The foam hatch of a survey drone drops straight down and must latch by itself. At each end a sprung bolt in the fuselage catches a keeper in the hatch. Needed: that keeper, 800 a year.

Datum: seam at y = 0, y into the hatch, z up. At the front end these axes lean 9 degrees with the deck, y rising into the hatch, while the hatch still drops plumb.
- The bolt is 12 mm wide, z -4.1 to 0.1. Its tip rests at y = 3.5 and can retreat to -0.7. The tip's upper edge is bevelled 25 degrees from vertical.
- The housing opposite ends at y = -0.5, is 32 mm wide, and has its top at z = 2.
- The hatch offers a seat 32.2 mm wide that ends at y = 11.1, floor at z = -6. Below the floor an opening 15 mm wide reaches to y = 8. At the front end its wall stays upright, and so comes in to y = 6.2 at z = -12.
- The keeper must push the bolt back as the hatch closes, then hold 9 N upward.
- Fingers lift the hatch here once the bolt is drawn.

Closing comes first. A block 14 mm wide hangs through the hatch's opening to z = -12. Its back at y = 6 clears the opening's wall by 0.2 mm at the front end. Its front slopes at 25 degrees, from y = 3.76 at the bottom to 0.5 at z = -5. The bolt's tip at 3.5 therefore lands on the slope, which pushes it back 3 mm. The bolt then springs into a pocket 12.6 mm wide that reaches to y = 7, with 0.3 mm above and below.

The 9 N of lift bears on the pocket's floor. That floor is only 0.6 mm thick at the seam, because the slope cuts under it, but it is 3.8 mm thick at the middle of the contact. The thin edge is the place to watch for wear.

The body fills the seat, 32 mm wide and 8 mm high, so its top is level with the housing. A lip 20 mm wide stands on it, with a 1.6 mm gap and a 2 mm overhang for the fingernails. Slope, pocket and lip all open toward the seam, so a plain two-part mould could form them; at 800 a year, printing in PA12 saves that tool.

CAD program (CadQuery, mm):

```python
"""Latch keeper."""

import math
import cadquery as cq

SEAM = 0.5
LATCH_W = 32
LATCH_Z = (-6, 2)
KEEPER_L = 11
BOLT_W = 12
BOLT_Z = (-4.1, 0.1)
STRIKE_W, STRIKE_L, STRIKE_Z, RAMP = 14, 6, (-12, -5), 25  # the keeper's ramp that pushes the bolt back

RAMP_SLOPE = math.tan(math.radians(RAMP))

keeper = (
    cq.Workplane("XY", origin=(0, (SEAM + KEEPER_L) / 2, LATCH_Z[0]))
    .rect(LATCH_W, KEEPER_L - SEAM)
    .extrude(LATCH_Z[1] - LATCH_Z[0])
    .edges("|Z")
    .fillet(2)
    .faces(">Z")
    .edges()
    .chamfer(0.8)
)

low, high = STRIKE_Z
strike = cq.Workplane("XY", origin=(0, SEAM, low)).box(
    STRIKE_W, STRIKE_L - SEAM, high - low, centered=(True, False, False)
)
ramp = (
    cq.Workplane("YZ")
    .polyline([(SEAM, high), (SEAM, low), (SEAM + (high - low) * RAMP_SLOPE, low)])
    .close()
    .extrude(STRIKE_W / 2, both=True)
)
bolt_way = cq.Workplane("XY", origin=(0, 0, BOLT_Z[0] - 0.3)).box(
    BOLT_W + 0.6, 7, BOLT_Z[1] - BOLT_Z[0] + 0.6, centered=(True, False, False)
)

# a lip to lift the hatch by
lip = (
    cq.Workplane("YZ")
    .polyline([(8, 1), (10, 1), (10, 4.8), (6, 4.8), (6, 3.6), (8, 3.6)])
    .close()
    .extrude(10, both=True)
)

result = keeper.union(strike).cut(ramp).cut(bolt_way).union(lip)
```
